The roof of a room-sealed boiler case carries the flue connection and, at the right, an expansion vessel of up to 8 kg with its water. Positions are x from the centreline and y from the wall, heights from the roof's main face: the flue connection, 146 mm across with a 112 body below, seats 4 down at (0, 155) on three screws from beneath at (±56.9, 134.3) and (0, 215.5), an M10 sampling nipple stands at (78, 188), and the vessel's bracket hangs on two 4.2 mm screws at (120, 161) and (120, 198). The back's front face is at y 11, side walls 197 out have flanges 15 wide over the roof, a foam seal presses on the front edge at y 242 from 4 to 9 down, and the removable front panel must catch by two slots, 20 x 5, at (±105, 234); yearly need is 100,000.

Flue flange, nipple and screws all want a seat below the main face, so one pressing gives them a shared well. It is 0.9 mm DC01 steel, drawn in one stroke, then trimmed and pierced so that forming does not shift the holes. The powder coat follows welding.

The well is 4 mm deep with 45 degree walls and 160 mm across round the flue. Its tail runs to the vessel screws, whose 3.5 mm heads stay below the roof. The flue hole is 113 mm.

The front edge turns down 10 mm, which gives the foam a flat face with room on both sides. The rear edge turns down 20 mm to lap the back for spot welds. Seam sealer must shut the corners, which the trimmed sheet leaves open: at the rear it stops 4 mm short of the back on either side of the lap.

Two beads 0.95 mm high catch the front panel. Their rear halves are cut away: the panel rides up the round front and drops behind a sharp edge. Each cut opens the room-sealed case over 19 x 4 mm, so a foam pad, 24 x 12 and 3 thick, is stuck over it from beneath. Two shallow pockets are pressed in the same stroke.

The model, in CadQuery:

```python
"""Top. The wall is y = 0 and the front lies toward -y, so the brief's y is negative here; the main face is z = 0."""

from math import cos, radians, sin, sqrt
import cadquery as cq

WIDTH = 395
CASE_DEPTH = 220
THIN = 0.91
BEND_R = 2
INNER_X = WIDTH / 2 - THIN
BACK_Y = -11
LIP_WIDTH = 332
FRONT_LIP_WIDTH = 375
LIP_Y = -242
RIM_HEIGHT = 11
FLUE = (0, -155)  # 60/100 concentric flue
WELL_R, WELL_DEPTH, FLUE_HOLE = 80, 4, 113
WELL_TAIL = [(0, -149), (136, -149), (179, -198), (179, -222), (0, -222)]
POCKETS = [((148, -63), 40, 54), ((-149, -218), 58, 30)]
CATCHES = [(-105, -234), (105, -234)]  # slots in the front panel, which barbs of the top snap into
SAMPLE_POINT = (78, -188)
VESSEL_SCREWS = [(120, -161), (120, -198)]
CLEAR = 3.4
FLUE_TOP_SCREWS = [(60.5 * cos(radians(a)), 60.5 * sin(radians(a))) for a in (20, 160, 270)]


def prism(outline, z0, z1, draft=0):
    """An outline at z0, raised or sunk to z1 with draft."""
    solid = cq.Workplane(obj=outline).toPending().extrude(abs(z1 - z0), taper=draft)
    if z1 < z0:
        solid = solid.mirror("XY")
    return solid.translate((0, 0, z0))


def rounded(width, height, radius, at=(0, 0)):
    return (
        cq.Workplane("XY", origin=(at[0], at[1], 0))
        .rect(width - 2 * radius, height - 2 * radius)
        .offset2D(radius)
        .val()
    )


TOP_LAP = 20  # the rear flange is turned down, and spot welded to the back 13 under the top, clear of the hook by which the back hangs on the wall
TOP_LINE = [
    (BACK_Y, -TOP_LAP),
    (BACK_Y, 0),
    (LIP_Y, 0),
    (LIP_Y, THIN - RIM_HEIGHT),
    (LIP_Y + THIN, THIN - RIM_HEIGHT),
    (LIP_Y + THIN, -THIN),
    (BACK_Y - THIN, -THIN),
    (BACK_Y - THIN, -TOP_LAP),
]
TOP_HALF, TOP_BODY_Y = INNER_X - 3, (BACK_Y - 4, -CASE_DEPTH)
TOP_HOLES = {FLUE_HOLE: [FLUE], 10.5: [SAMPLE_POINT], 4.5: VESSEL_SCREWS, CLEAR: [(FLUE[0] + x, FLUE[1] + y) for x, y in FLUE_TOP_SCREWS]}
BEAD_LENGTH, BEAD_R, BEAD_HEIGHT, CATCH_SLOT = 11, 4, 0.95, (20, 5)
BARBS = [(x, y + CATCH_SLOT[1] / 2 - 0.3) for x, y in CATCHES]  # beads whose rear half is cut away
BARB_CUTS = [(BEAD_LENGTH + 8, 4, 0.5, (x, y + 2)) for x, y in BARBS]


def top_pressing(half=WIDTH / 2 + 20):
    """The top as it leaves the die, with its well, pockets and catch beads; its face is z = 0."""
    well = (
        cq.Workplane("XY")
        .moveTo(*FLUE)
        .circle(WELL_R)
        .extrude(1)
        .union(cq.Workplane("XY").polyline(WELL_TAIL).close().extrude(1))
        .edges("|Z")
        .filter(lambda e: e.Center().x > 20)
        .fillet(12)
        .faces("<Z")
        .wires()
        .val()
    )
    hollows = [well] + [rounded(w, h, 11, at) for at, w, h in POCKETS]
    top = (
        cq.Workplane("YZ", origin=(-half, 0, 0))
        .polyline(TOP_LINE)
        .close()
        .extrude(2 * half)
        .edges("|X")
        .filter(lambda e: abs(e.Center().z) < 0.01)
        .fillet(BEND_R + THIN)
        .edges("|X")
        .filter(lambda e: abs(e.Center().z + THIN) < 0.01)
        .fillet(BEND_R)
    )
    for outline in hollows:
        grown = outline.offset2D(THIN * (sqrt(2) - 1))[0]
        top = top.union(prism(grown, -THIN, -WELL_DEPTH - THIN, 45))
        top = top.cut(prism(outline, 0, -WELL_DEPTH, 45))
    for z, radius in ((0, 3), (-THIN, 3 - THIN), (-WELL_DEPTH, 3 - THIN), (-WELL_DEPTH - THIN, 3)):
        faces = [f for f in top.faces("|Z").vals() if abs(f.Center().z - z) < 0.01]
        edges = [e for f in faces for w in f.innerWires() or [f.outerWire()] for e in w.Edges()]
        top = top.newObject(edges).fillet(radius)
    for radius, z in ((BEAD_R, 0), (BEAD_R - THIN, -THIN)):
        bead = (
            cq.Workplane("XY", origin=(0, 0, BEAD_HEIGHT - BEAD_R))
            .box(BEAD_LENGTH + 2 * radius, 2 * radius, 2 * radius)
            .edges()
            .fillet(radius - 0.01)
            .intersect(
                cq.Workplane("XY", origin=(0, 0, z - 0.1)).box(30, 10, 10, centered=(True, True, False))
            )
        )
        for x, y in BARBS:
            placed = bead.translate((x, y, 0))
            top = top.union(placed) if z == 0 else top.cut(placed)
    return top


def top_outline(z0, z1):
    outline = cq.Workplane("XY")
    for half, y0, y1 in ((TOP_HALF, *TOP_BODY_Y), (LIP_WIDTH / 2, 0, TOP_BODY_Y[0]), (FRONT_LIP_WIDTH / 2, TOP_BODY_Y[1], LIP_Y - 5)):
        outline = outline.union(
            cq.Workplane("XY", origin=(0, (y0 + y1) / 2, z0)).rect(2 * half, y0 - y1).extrude(z1 - z0)
        )
    return outline


top = top_pressing().intersect(top_outline(-2 * TOP_LAP, 20))
for d, points in TOP_HOLES.items():
    top = top.cut(cq.Workplane("XY").pushPoints(points).circle(d / 2).extrude(-10))
for cut in BARB_CUTS:
    top = top.cut(prism(rounded(*cut), -2, 2))

result = top
```
